Your part is the body of a robot arm's large joint. z runs from the neck's mouth along the joint axis.

From the mouth comes a Ø155 gear and bearing stack, 79 long, then a motor case: flange Ø155 to z = 87, body Ø127 to z = 146. The flange has twelve M6 clearance holes and two 6 mm pins, all on a 140 circle. A Ø112 drive board sits at z = 187 under a separate cover.

The next joint leaves sideways at z = 96. Its Ø146 spigot is 18.5 long, its shoulder Ø166, and it stops 103 from the axis. It has sixteen radial M6 threads 10 mm in from the shoulder. Cables pass through there. On the opposite side the drive board reaches 72 mm from the axis, and the motor's three Ø4.4 leads leave its case at z = 137.5 and rise to the board 91.5 mm from the axis.

Neck and side connection each see up to 1150 Nm, in bending or twist. The motor's heat must leave through your skin; there is no fan. Two per robot, 200 a year.

A hollow body with a side branch, at 200 a year, suits sand casting in A356: the pattern is cheap, and only seats, mating faces and holes are machined. The general wall is 6 mm.

The gear's seat is bored to Ø155 from the neck's mouth to a shelf at z = 87. The shelf is 14 mm thick and takes twelve through M6 threads. The neck is Ø166 outside, a 5.5 mm wall; 1150 Nm gives 11 MPa there. The side stub has a Ø146 socket, 19 deep, with 10 mm of wall for sixteen countersunk screws. Counting each hole as 14 mm wide, it sees under 12 MPa.

The two pin holes are reamed through together with the motor case. Opposite the stub the body bulges to a 117 mm radius, with eight grooves that add cooling surface. The rear rim slants by 12°, from z = 149 at the bulge to 192 above the stub, so most of the drive board stands free once the cover is off. Four M4 bosses hold the cover.

The model, in build123d:

```python
"""Shoulder housing."""

import functools
import math
from dataclasses import dataclass
from build123d import *

JOINT_SIZES = dict(
    name=("Shoulder", "Elbow", "Wrist"),
    neck=(166, 146, 84),  # diameter of the output neck and of the side stub
    barrel=(173, 152, 91),
    bulge=(117, 104, 58),  # radius of the finned back
    bulge_half=(30, 24, 38),  # degrees to the middle of its corners
    corner=(38, 32, 23),
    step_z=(32, 40, 31),  # the bulge starts here
    crease_z=(52, 54, 51),  # and has its full size here
    stub_z=(96, 89, 73.5),
    stub=(103, 93, 55),
    seam_z=(174, 156, 121),  # height of the slanted cover seam on the axis
    seam_slope=(12, 11, 10),
    top_z=(236, 222, 153),
    top_drop=(14, 16, 3),  # the cover's top falls so far toward the stub
    top_edge=(16, 13, 6),
    fin_pitch=(13, 9.5, 6.5),
    fin_ball=(8, 6, 4),  # diameter of the grooves between the fins
    fin_depth=(3, 2.5, 1.8),
    wall=(6, 5.5, 4.5),
    cover_screw=((4, 12), (4, 12), (3, 10)),
    band=(24, 5, 1.5),  # from the running gap to the neighbour's stub
    socket=(146, 130, 71),
    socket_depth=(19, 19, 12),
    rim_count=(16, 16, 12),
    rim_screw=((6, 20), (5, 16), (3, 12)),
    rim_at=(10, 10, 5.5),  # radial screws from the socket's mouth
    gear_d=(155, 135, 76),  # the neck's bore
    gear_h=(79, 73, 42),  # output bearing, cup and circular spline together
    spline_d=(155, 135, 70),  # of the bare gear sets, sizes 45, 40 and 20
    gear_pcd=(140, 120, 62),
    gear_screw=((6, 70), (5, 65), (3, 30)),
    case_pcd=(140, 120, 68),  # the screws that go into the housing
    case_screw=(None, None, (3, 12)),  # the wrist's motor is as wide as its gear's bolt circle, and has screws of its own
    race=((90, 130, 16), (70, 100, 13), (35, 60, 10)),  # crossed roller bearings CRBH 9016, 7013 and 3510
    roller=(9, 7, 5),
    race_z=(3, 3, 1.5),  # behind the lip of its cap
    abutment=(4, 3, 3),  # height of the shoulders that clamp its rings
    cap_pcd=(142.5, 120, 68),
    cap_screw=((5, 25), (5, 20), (2.5, 14)),  # tightened crosswise to 4.5, 3 and 0.55 N m
    spacer_bore=(118, 104, 52.4),
    spacer_lip=(118, 90, 48),  # its bore behind the output bearing
    flex_d=(114, 101, 51),
    wave_h=(18, 16, 9),
    boss_z=(22, 22, 13),  # face of the cup's boss
    boss_pcd=(60, 50, 24),  # eight screws draw output flange, hub and boss together
    boss_screw=((10, 50), (10, 45), (5, 25)),
    boss_dowel=((6, 40), (6, 40), (3, 20)),
    boss_dowel_pcd=(68, 58, 28),
    dowel=((6, 20), (6, 20), (3, 12)),
    pilot=(36, 32, 16),
    o_rings=((122, 122, 34), (96, 107, 30), (50, 54, 14)),  # bores: behind the output bearing, on both sides of the circular spline, round the flange's pilot
    shaft_seal=((40, 47, 4), (40, 47, 4), (20, 26, 4)),
    tube_seal=((25, 32, 4), (25, 32, 4), (12, 16, 3)),
    web=(14, 9, 5),
    cup=(116, 106, 54),
    case_d=(127, 109, 61),
    case_flange=(8, 8, 10),
    stator_d=(112, 96, 50),
    rotor_d=(80, 70, 35),
    stack=(46, 34, 25),
    end_turn=(5, 4.5, 3.5),  # each tooth has its own coil
    poles=(20, 20, 14),
    shield_h=(11, 14, 8),
    shield_spigot=(5, 5, 2),
    shield_screw=((4, 16), (3, 16), (2.5, 12)),
    bearings=(("Large", "Large", "Middle"), ("Large", "Large", "Middle"), ("Small", "Middle", "Miniature")),  # front, rear and round the cable tube
    shaft_bore=(30, 30, 13),
    shaft_step=(2, 2, 1),  # its two ends are so much thinner than their bearings
    nose_flat=(1, 1, 0.5),
    nose_tip=(5, 5, 2.8),  # stands out of the wave generator
    circlip=((36, 1.75, 4.2), (36, 1.75, 4.2), (18, 1.2, 2.5)),  # DIN 471 for shafts of 38 and 19: the groove's diameter, the ring's thickness and greatest width
    circlip_lug=((5.8, 2.5), (5.8, 2.5), (3.9, 2)),  # height, and the hole for the pliers
    tube=((25, 1.5), (25, 1.5), (12, 1.5)),  # cable tube: diameter and wall
    way=(22, 22, 10),  # the cables' hole in the output flange
    brake_d=(86, 86, 48),
    brake_h=(19, 19, 13),
    brake_screw=((4, 25), (4, 25), (2.5, 18)),
    post=((3, 35), (3, 35), (2.5, 28)),
    post_pcd=(103.5, 103.5, 55.5),
    sink_screw=((3, 45), (3, 45), (2.5, 35)),  # through board and heat sink
    sink_half=(30, 30, 40),  # degrees from the heat sink's middle to its screws
    sink_back=(59.5, 59.5, 36),
    board_d=(112, 112, 68),
    tongue=((72, 46), (72, 46), (43.5, 28)),  # reach and width of the board's power stage, in the bulge
    tracks=((21, 28.5), (21, 28.5), (14.5, 21)),  # radii of the output and motor encoder tracks
    power_d=(4.4, 4.4, 2.7),  # each 48 V core, 6 or 2.5 mm2
    lead_d=(4.4, 4.4, 1.6),  # each of the motor's three leads, 6 or 0.75 mm2
    lead_slot=(16, 16, 8),  # the grommet's seat
    lead_neck=(14, 14, 6),  # and the way from there to the motor case's rim
    channel=(72.5, 64, 37.2),  # the cables rise here between motor and stub
    riser=((91.5, 63), (91.5, 63), (49, 38)),  # and the motor's and the brake's leads here
    plug_r=((22, 43, 64.5, 44, 36), (22, 43, 64.5, 44, 36), (13, 25, 39, 27.5)),  # sockets for stub, tube, motor, brake and the fused branch to the wrist
    plug=((12, 28, 22), (12, 28, 22), (7, 16, 18)),
    pin_hole=(3.2, 3.2, 1.6),  # for the sockets' power pins
)
BEARINGS = {"Large": (40, 52, 7), "Middle": (25, 32, 4), "Small": (20, 27, 4), "Miniature": (12, 18, 4)}  # 6808, 6705, 6704 and 6701
RUNNING_GAP = 1.5
FIN_COUNT = 8
STEP_SLOPE = 12
STUB_BLEND = 3
COVER_SEAT = 4
COVER_SCREW_ANGLES = (32, 128, 232, 328)
LEDGE = 2  # of a socket's floor
LIP = 1.5
WINDING_GAP = 1
PILOT_H = 8
HUB_H = 4.5
GEAR_COUNT = 12
CASE_ANGLES = (30, 60, 120, 150, 210, 240, 300, 330)
CAP_DRAW = 0.3
READER = (6, 6, 4)
READ_GAP = 1
DOWEL_ANGLES = (90, 270)
SLIP = 0.04
LEAD_IN, REAMING, DRILL_POINT = 0.6, 0.25, 140
FLAT_HEAD, SUNK = 2.24, 0.3  # an ISO 10642 head in diameters, and how deep it lies
G14, G18 = 13.16, 9.73  # pipe threads G1/4 and G1/8
PITCH = {2.5: 0.45, 3: 0.5, 4: 0.7, 5: 0.8, 6: 1, 8: 1.25, 10: 1.5, 12: 1.75, G18: 0.907, G14: 1.337}
TAP_DRILL = {2.5: 2.05, 3: 2.5, 4: 3.3, 5: 4.2, 6: 5, 8: 6.8, 10: 8.5, 12: 10.2}
CLEAR = {2.5: 2.9, 3: 3.4, 4: 4.5, 5: 5.5, 6: 6.6, 8: 9, 10: 11, 12: 13.5}
HEAD = {2.5: 4.5, 3: 5.5, 4: 7, 5: 8.5, 6: 10, 8: 13, 10: 16, 12: 18}


class Size:
    """One column of JOINT_SIZES, and the heights at which its parts follow each other along the axis."""

    def __init__(self, column, taller=0):
        for word, values in JOINT_SIZES.items():
            setattr(self, word, values[column])
        self.seam_z, self.top_z = self.seam_z + taller, self.top_z + taller
        self.race_end, self.pilot_end = self.race_z + self.race[2], self.race_z + PILOT_H
        self.cap_end = self.race_end - CAP_DRAW
        self.seat_z = self.gear_h + self.case_flange
        self.shelf_z = self.seat_z + 2 * self.gear_screw[0] + 2
        self.wave_z = self.gear_h - 1 - self.wave_h
        self.front, self.rear, self.inner = (BEARINGS[name] for name in self.bearings)
        self.floor_z = self.gear_h + 4
        self.front_z = self.floor_z - self.front[2]
        self.seal_z = self.front_z - LIP - self.shaft_seal[2]
        self.nose_end = self.seal_z - 0.5
        self.nose_z = self.nose_end - self.wave_h
        self.tip_z = self.nose_z - self.nose_tip
        self.stack_z = self.floor_z + WINDING_GAP + self.end_turn
        self.stack_end = self.stack_z + self.stack
        self.rear_z = self.stack_end + self.end_turn + WINDING_GAP
        self.case_end = self.rear_z + self.shield_spigot
        self.brake_z = self.rear_z + self.shield_h
        self.board_z = self.brake_z + self.post[1]
        self.track_z = self.board_z - READER[2] - READ_GAP
        self.shaft_end, self.tube_end = self.track_z - HUB_H, self.board_z - READ_GAP - 0.5
        self.spigot_z = -self.band - self.socket_depth + (0.5 if self.band > RUNNING_GAP else 0)
        self.tube_d, self.tube_bore = self.tube[0] - SLIP, self.tube[0] - 2 * self.tube[1]
        self.nose, self.tail = self.front[0] - self.shaft_step, self.rear[0] - self.shaft_step
        self.rotor_seat = self.front[0] * 1.1
        self.shield_pcd = (self.case_d + self.stator_d) / 2
        self.brake_pcd = self.brake_d - HEAD[self.brake_screw[0]] - 1.5
        self.boss_r = HEAD[self.cover_screw[0]] / 2 + 2


SHOULDER, ELBOW, WRIST = SIZES = [Size(column) for column in range(3)]
DOWN = (Align.CENTER, Align.CENTER, Align.MAX)
UP = (Align.CENTER, Align.CENTER, Align.MIN)


def polar(radius, degrees):
    return radius * math.cos(math.radians(degrees)), radius * math.sin(math.radians(degrees))


def tan(degrees):
    return math.tan(math.radians(degrees))


def facing(at, out):
    """A place on a face; its z points out of the metal."""
    return Location(Plane(at, z_dir=out))


def on_circle(pcd, angles, z, out):
    return [facing((*polar(pcd / 2, angle), z), (0, 0, out)) for angle in angles]


def bolt_circle(pcd, count, z, out, start=0):
    return on_circle(pcd, [start + 360 * k / count for k in range(count)], z, out)


def radial_ring(d, count, z):
    """Places round a cylinder about z, half a pitch off its x."""
    angles = [360 * (k + 0.5) / count for k in range(count)]
    return [facing((*polar(d / 2, a), z), (*polar(1, a), 0)) for a in angles]


@dataclass
class Holes:
    """Like holes. A tapped one is drilled three pitches deeper than its thread; sink is a counterbore's diameter and depth, cone a countersink's diameter."""

    places: list
    d: float
    depth: float
    tapped: bool = False
    through: bool = False
    sink: tuple = None
    cone: float = 0
    reamed: bool = False
    fine: float = 0  # the pitch, if it is not the coarse one
    above: float = 0  # on a slanted or blended face the hole starts so far above its place

    @property
    def pitch(self):
        return self.fine or PITCH[self.d]

    @property
    def tap_drill(self):
        return self.d - self.fine if self.fine else TAP_DRILL[self.d]

    @property
    def drilled(self):
        return self.depth + (3 * self.pitch if self.tapped and not self.through else 0)

    def seats(self):
        """Where the screws' heads bear."""
        return [place * Pos(0, 0, -self.sink[1] if self.sink else -SUNK if self.cone else 0) for place in self.places]

    def threads(self):
        return [{"male": False, "d": self.d, "pitch": self.pitch, "from": place.position, "to": (place * Pos(0, 0, -self.depth)).position} for place in self.places]


def drill(*groups):
    for holes in groups:
        steps = [(holes.d, holes.depth)]
        if holes.drilled > holes.depth:
            steps.append((holes.tap_drill, holes.drilled))
        if holes.sink:
            steps.append(holes.sink)
        with Locations(*[place * Pos(0, 0, holes.above) for place in holes.places]):
            for d, depth in steps:
                Cylinder(d / 2, depth + holes.above, align=DOWN, mode=Mode.SUBTRACT)
            if holes.reamed:
                r, bottom = (holes.d - REAMING) / 2, -holes.depth - LEAD_IN
                add(turned([(0, 0), (r, 0), (r, bottom), (0, bottom - r / tan(DRILL_POINT / 2))]), mode=Mode.SUBTRACT)
            if holes.cone:
                add(turned([(0, -holes.cone / 2), (holes.cone / 2 + SUNK, SUNK), (holes.cone / 2 + SUNK, STUB_BLEND), (0, STUB_BLEND)]), mode=Mode.SUBTRACT)


def chamfered(points):
    """The corners of an outline; a third number is the chamfer on that corner, or if negative its radius, which is left to round."""
    out = []
    for k, (u, v, *size) in enumerate(points):
        if not size or size[0] < 0:
            out.append((u, v))
            continue
        for other in (points[k - 1], points[(k + 1) % len(points)]):
            share = size[0] / math.dist((u, v), other[:2])
            out.append((u + (other[0] - u) * share, v + (other[1] - v) * share))
    return out


def coves(points):
    return [(u, v, -size[0]) for u, v, *size in points if size and size[0] < 0]


def section(points):
    """The half section of a turned piece, as radii and heights."""
    with BuildSketch(Plane.XZ) as half:
        Polygon(*chamfered(points), align=None)
        for u, v, radius in coves(points):
            fillet(half.vertices().sort_by_distance((u, v, 0))[0], radius)
    return half.sketch


def turned(points):
    with BuildPart() as piece:
        revolve(section(points), Axis.Z)
    return piece.part


def barrel_outline(j, z, inset=0, back=0):
    """Round toward the stub, with two flanks that run out to the finned back; back thickens the wall there."""
    front, rear, corner = j.barrel / 2 - inset, j.bulge - inset - back, j.corner - inset
    middle, reach = 180 - j.bulge_half, rear - corner
    flank = middle - math.degrees(math.acos((front - corner) / reach))
    centre = Vector(polar(reach, middle))
    start, turn, bend, end = Vector(polar(front, flank)), *(centre + Vector(polar(corner, a)) for a in (flank, (flank + middle) / 2, middle))
    across = lambda p: (p.X, -p.Y)
    with BuildSketch(Plane.XY.offset(z)) as outline:
        with BuildLine():
            ThreePointArc(across(start), (front, 0), start)
            Line(start, turn)
            ThreePointArc(turn, bend, end)
            ThreePointArc(end, (-rear, 0), across(end))
            ThreePointArc(across(end), across(bend), across(turn))
            Line(across(turn), across(start))
        make_face()
    return outline.sketch


def seam_height(j, x):
    return j.seam_z + x * tan(j.seam_slope)


def seam_plane(j, above=0):
    return Plane((0, 0, j.seam_z + above), x_dir=(1, 0, tan(j.seam_slope)), z_dir=(-tan(j.seam_slope), 0, 1))


def stub_mouth(j):
    """The mouth of the side socket; its z points out, its x along the joint."""
    return Location(Plane((j.stub, 0, j.stub_z), x_dir=(0, 0, 1), z_dir=(1, 0, 0)))


NECK_MOUTH = Location(Plane((0, 0, 0), x_dir=(1, 0, 0), z_dir=(0, 0, -1)))


def socket_section(j):
    """What is bored away for a neighbour's spigot."""
    r = j.socket / 2
    return [(0, -j.socket_depth), (r, -j.socket_depth), (r, -LEAD_IN), (r + LEAD_IN, 0), (0, 0)]


def rim_holes(j, mouth):
    d = j.rim_screw[0]
    return Holes([mouth * p for p in radial_ring(j.neck, j.rim_count, -j.rim_at)], CLEAR[d], (j.neck - j.socket) / 2 + 1, through=True, cone=FLAT_HEAD * d + 2 * SUNK)


def fin_grooves(j):
    """Centres of the grooves between the fins, evenly spaced round the back."""
    pitch = math.degrees(j.fin_pitch / j.bulge)
    return [polar(j.bulge - j.fin_depth + j.fin_ball / 2, 180 + pitch * (k - (FIN_COUNT - 1) / 2)) for k in range(FIN_COUNT)]


def cover_screw_spots(j):
    """The four screws stand close inside the outline, two on the round and two on the flanks."""
    rim = barrel_outline(j, 0, j.boss_r + 0.8).wire()
    spots = [rim.distance_to_with_closest_points(Edge.make_line((0, 0, 0), polar(2 * j.bulge, a)))[1] for a in COVER_SCREW_ANGLES]
    return [(round(p.X, 1), round(p.Y, 1)) for p in spots]


def cover_threads(j):
    d, length = j.cover_screw
    return Holes([Pos(x, y, seam_height(j, x)) for x, y in cover_screw_spots(j)], d, length - COVER_SEAT + 2.5 * PITCH[d], tapped=True, above=1)


def gear_places(j, z):
    """The screws that hold spacer and circular spline on the motor case."""
    return bolt_circle(j.gear_pcd, GEAR_COUNT, z, -1, 180 / GEAR_COUNT)


def case_places(j, z):
    """The screws that hold the motor case in the housing; in the large joints they are the gear's."""
    return on_circle(j.case_pcd, CASE_ANGLES, z, -1) if j.case_screw else gear_places(j, z)


def shelf_threads(j):
    return Holes(case_places(j, j.seat_z), j.gear_screw[0], j.shelf_z - j.seat_z, tapped=True, through=True)


def case_dowel_holes(j, z0, z1, sink=None):
    """Two pins stand in the motor case's flange and tie it to the housing; the holes are reamed through both."""
    return Holes(on_circle(j.case_pcd, DOWEL_ANGLES, z0, -1), j.dowel[0], z1 - z0, reamed=True, through=True, sink=sink)


@functools.cache
def housing_skin(j, stock=0):
    """The outside of a housing; stock is what the casting has more on its three machined faces."""
    r, top = j.neck / 2, j.top_z
    with BuildPart() as skin:
        loft([barrel_outline(j, j.step_z, (j.barrel - j.neck) / 2 + 0.4), barrel_outline(j, j.crease_z)], ruled=True)
        extrude(barrel_outline(j, j.crease_z), top - j.crease_z)
        under = [(r - 1, 0), (r - 1, j.step_z), (r + 3, j.step_z + 3), (2 * r, j.step_z + 3 + (r - 3) * tan(STEP_SLOPE)), (2 * r, 0)]
        revolve(section(under), Axis.Z, mode=Mode.SUBTRACT)
        with Locations((0, 0, -stock)):
            Cylinder(r, j.crease_z + stock, align=UP)
        with Locations(stub_mouth(j) * Pos(0, 0, stock) * Rot(0, 0, 90)):
            Cylinder(r, j.stub + stock, align=DOWN)
        on_stub = lambda p: abs(math.hypot(p.Y, p.Z - j.stub_z) - r) < 0.01 and p.X < j.stub - 1
        split(bisect_by=seam_plane(j, stock), keep=Keep.BOTTOM)
        fillet([e for e in skin.edges() if e.geom_type != GeomType.LINE and all(on_stub(e @ t) for t in (0.1, 0.5, 0.9))], STUB_BLEND)
    return skin.part


@functools.cache
def housing_room(j, driven):
    """The cored inside, running out through neck, stub and seam."""
    r, past = j.neck / 2, 30
    floor = j.shelf_z if driven else j.crease_z + j.wall
    with BuildPart() as room:
        extrude(barrel_outline(j, floor, j.wall, j.fin_depth), j.top_z + past - floor)
        with Locations(stub_mouth(j) * Pos(0, 0, past) * Rot(0, 0, 90)):
            Cylinder(j.socket / 2 - LEDGE, j.stub + past, align=DOWN)
        Cylinder(r - 0.5, floor, align=UP, mode=Mode.SUBTRACT)
        # a pocket lightens the foot of the bulge
        inner, outer = r - 0.5, j.bulge - j.wall - j.fin_depth - 2
        if driven and outer - inner > 12:
            with BuildSketch(Plane.XY.offset(j.crease_z)):
                SlotArc(Edge.make_circle((inner + outer) / 2, start_angle=180 - j.bulge_half, end_angle=180 + j.bulge_half), outer - inner)
            extrude(amount=floor + 1 - j.crease_z)
        with Locations(*[(x, y, seam_height(j, x) - 2 * j.cover_screw[1]) for x, y in cover_screw_spots(j)]):
            Cylinder(j.boss_r, j.top_z, align=UP, mode=Mode.SUBTRACT)
        if driven:
            seat, bore = j.gear_d / 2 - LEDGE, j.case_d / 2 - LEDGE
            revolve(section([(0, -past), (seat, -past), (seat, j.seat_z - LEDGE), (bore, j.seat_z - LEDGE), (bore, floor + 1), (0, floor + 1)]), Axis.Z)
            # a notch in the shelf lets the motor's leads pass as it goes in, with room for their bend
            with BuildSketch(Plane.XY.offset(j.seat_z - LEDGE - 1)):
                RectangleRounded(j.case_d / 2 + 5 * j.lead_d + 2, j.lead_slot + 5, 2, align=(Align.MAX, Align.CENTER))
            extrude(amount=floor + 2 + LEDGE - j.seat_z)
        else:
            with Locations((0, 0, -past)):
                Cylinder(j.socket / 2 - LEDGE - 1, floor + past + 1, align=UP)
    return room.part


def gear_seat_section(j):
    """The reducer's seat, H7, and the clearance for the motor case."""
    seat, bore = j.gear_d / 2, j.case_d / 2 + 0.5
    return [(0, 0), (seat + LEAD_IN, 0), (seat, LEAD_IN), (seat, j.seat_z), (bore, j.seat_z), (bore, j.shelf_z + 1), (0, j.shelf_z + 1)]


def housing_holes(j, driven):
    neck = [shelf_threads(j), case_dowel_holes(j, j.seat_z, j.shelf_z)] if driven else [rim_holes(j, NECK_MOUTH)]
    return [rim_holes(j, stub_mouth(j)), cover_threads(j), *neck]


j = SHOULDER
driven = True

with BuildPart() as shell:
    add(housing_skin(j))
    add(housing_room(j, driven), mode=Mode.SUBTRACT)
    with Locations(stub_mouth(j), *([] if driven else [NECK_MOUTH])):
        add(turned(socket_section(j)), mode=Mode.SUBTRACT)
    if driven:
        revolve(section(gear_seat_section(j)), Axis.Z, mode=Mode.SUBTRACT)
    with Locations(*[(x, y, j.step_z) for x, y in fin_grooves(j)]):
        Cylinder(j.fin_ball / 2, j.top_z, align=UP, mode=Mode.SUBTRACT)
    drill(*housing_holes(j, driven))

result = shell.part
```
